This is the dark pane round the screen on a delivery robot's front, the first thing a customer looks at. It is fixed to a printed frame, which we will recess to suit it. Take the screen's centre as datum. The visible screen is 155 wide and 88 high and must stay uncovered. The robot's front is crowned: nearly a cylinder of radius 1,300 about a vertical axis, from which it falls back by about 0.8 at 65 below the datum and by about 1.3 at 84 above it. The pane should lie flush with it.

Its neighbours are a speaker grille, whose top edge is 68 below the datum, the frame's upper edge 86.5 above it, and screw pockets that begin 114.6 to each side. It carries no load but gets rain, sun and wiping. We need 150 a year.

The pane has to look like one dark sheet and follow a gentle curve in one direction only. I take 3 mm black acrylic, laser cut flat and then warmed and draped over a former of the crown. At 150 a year that needs one simple former and no mould. The robot's front falls back from the cylinder by about 1.3 at the pane's top edge and 0.8 at its bottom edge, so against a rim that follows the front the pane stands proud there by as much. I ask the frame's designer to bring the rim out to the cylinder round the pane, by 1.3 along the top edge and 0.8 along the bottom; the two then lie flush.

The outline is 224 by 149 with 8 mm corners. This leaves 2.6 to the screw pockets, 3 to the grille and 2.5 to the frame's top edge, so the frame keeps a rim all round. The opening is 158 by 91, which is 1.5 more all round than the visible screen, with 3 mm corners. It sits 9.5 below the pane's middle, because there is more room above the screen than below. The narrowest band, under the screen, is still 19.5 high.

An opening of exactly 155 by 88 does not leave the whole screen uncovered: its 3 mm corners hide about 1.2 of the picture at each square corner, and an exact fit leaves nothing for placing the pane. With 1.5 more all round, the corners clear the picture by 0.9, and the pane may sit 0.6 off both sideways and in height before it hides any. I ask the frame's designer to make the window behind it no smaller: 158 by 91, with corners of 3 mm at most.

The model, in FreeCAD:

```python
"""Face panel, drawn in its place on the robot: Z is up and the front faces -Y.

The screen's centre, the brief's datum, is at x 0, z 396; the pane's front is at y -240 there.
"""

import math
import FreeCAD as App
import Part
from FreeCAD import Vector

SKIN_ROWS = [  # level outlines: z, half width, front, rear, corner radius
    (166, 104, -186, 166, 20),
    (173, 128, -211, 194, 30),
    (200, 145, -230, 214, 32),
    (225, 153, -238, 227, 32),
    (255, 158, -242, 237, 32),
    (300, 161, -240, 243, 32),
    (380, 161, -240, 243, 32),
    (450, 160, -240, 240, 32),
    (485, 158, -238, 236, 33),
    (510, 154, -229, 231, 35),
    (531, 146, -205, 223, 36),
    (541, 131, -168, 207, 34),
    (544, 104, -120, 178, 26),
]
END_R = 1300
FRONT_Y = SKIN_ROWS[6][2]
PANE_T, PANEL_HALF, PANEL_Z = 3, 112, (331, 480)
SCREEN_W, SCREEN_H, SCREEN_Z = 155, 88, 396
SCREEN_PLAY = 1.5  # round the visible screen, so that the opening's corners hide none of it
Y = Vector(0, 1, 0)


def oblong(u0, u1, v0, v1, radius):
    """A front view (x, z) of a rectangle with round corners."""
    corners = [  # arc centre and the angle at which the arc starts
        (u1 - radius, v0 + radius, -90),
        (u1 - radius, v1 - radius, 0),
        (u0 + radius, v1 - radius, 90),
        (u0 + radius, v0 + radius, 180),
    ]
    turns = []
    for u, v, start in corners:
        angles = [math.radians(start + a) for a in (0, 45, 90)]
        turns.append([Vector(u + radius * math.cos(a), 0, v + radius * math.sin(a)) for a in angles])
    edges = []
    for turn, following in zip(turns, turns[1:] + turns[:1]):
        edges.append(Part.Arc(*turn).toShape())
        edges.append(Part.LineSegment(turn[-1], following[0]).toShape())
    return Part.Face(Part.Wire(edges))


def along_y(face, start, end):
    """Extrudes a front view (x, z)."""
    return face.translated(Y * start).extrude(Y * (end - start))


def crowned(front, thickness, start, end):
    """A pane that follows the crown of the face."""
    centre = Vector(0, front + END_R, start)
    outer = Part.makeCylinder(END_R, end - start, centre)
    inner = Part.makeCylinder(END_R - thickness, end - start, centre)
    return outer.cut(inner)


def panel_outline():
    return oblong(-PANEL_HALF, PANEL_HALF, PANEL_Z[0], PANEL_Z[1], 8)


def screen_outline():
    half, rise = SCREEN_W / 2 + SCREEN_PLAY, SCREEN_H / 2 + SCREEN_PLAY
    return oblong(-half, half, SCREEN_Z - rise, SCREEN_Z + rise, 3)


def make_face_panel():
    panel = crowned(FRONT_Y, PANE_T, 300, 500)
    panel = panel.common(along_y(panel_outline(), -270, -200))
    panel = panel.cut(along_y(screen_outline(), -270, -200))
    return panel.removeSplitter()


result = make_face_panel()
Part.show(result)
```
